Four posts hang a drone's battery floor under its frame. Each joins two horizontal plates, both 3 mm thick, whose facing sides are 66 mm apart. Both plates have a 3.2 mm hole on the post's axis, for an M3 x 8 screw from outside.

An upright side panel passes 3.45 mm from that axis. It takes the sideways forces, so the post sees only pull and push. The worst pull is 27 N a post, from the battery's weight and a snagged fishing line together.

The posts also set how parallel the plates lie, and the battery slides between them with about 1 mm to spare. They hang in the open, in salt spray. We use 1,600 a year.

Length is what counts here, since it sets the battery's room. The post is sawn from 6 mm round 6061 bar and both ends are faced to 66 mm. Anodising protects it from salt.

The side panel allows a radius of 3.45 mm, so 6 mm bar clears it by 0.45 mm without any turning along its length. It also leaves 1.5 mm of wall round an M3 thread.

Each end is tapped 9 mm deep, with the drill 2 mm deeper for the tap. A screw 8 mm long loses 3 mm in the plate and holds with 5 mm of thread, so it can't reach the bottom before it clamps. The rims have a 0.3 mm chamfer.

Strength isn't in question: 27 N over the 21 mm² left round the thread is 1.3 MPa.

CAD program (CadQuery, mm):

```python
"""Bay post."""

import cadquery as cq

LEAD_IN = 0.3
POST_L, POST_D, POST_TAP = 66, 6, 9


def drilled(d, depth, core, core_depth):
    """The room of a blind tapped hole, up from the origin: its thread to depth, and the tap drill's core and point beyond."""
    return (
        cq.Workplane("XZ")
        .polyline([
            (0, 0),
            (d / 2, 0),
            (d / 2, depth),
            (core / 2, depth),
            (core / 2, core_depth),
            (0, core_depth + 0.3 * core),
        ])
        .close()
        .revolve(360, (0, 0, 0), (0, 1, 0))
    )


tapped = drilled(3, POST_TAP, 2.5, POST_TAP + 2)

post = (
    cq.Workplane("XY")
    .circle(POST_D / 2)
    .extrude(POST_L)
    .edges("%CIRCLE")
    .chamfer(LEAD_IN)
    .cut(tapped)
    .cut(tapped.rotate((0, 0, POST_L / 2), (1, 0, POST_L / 2), 180))
)

result = post
```
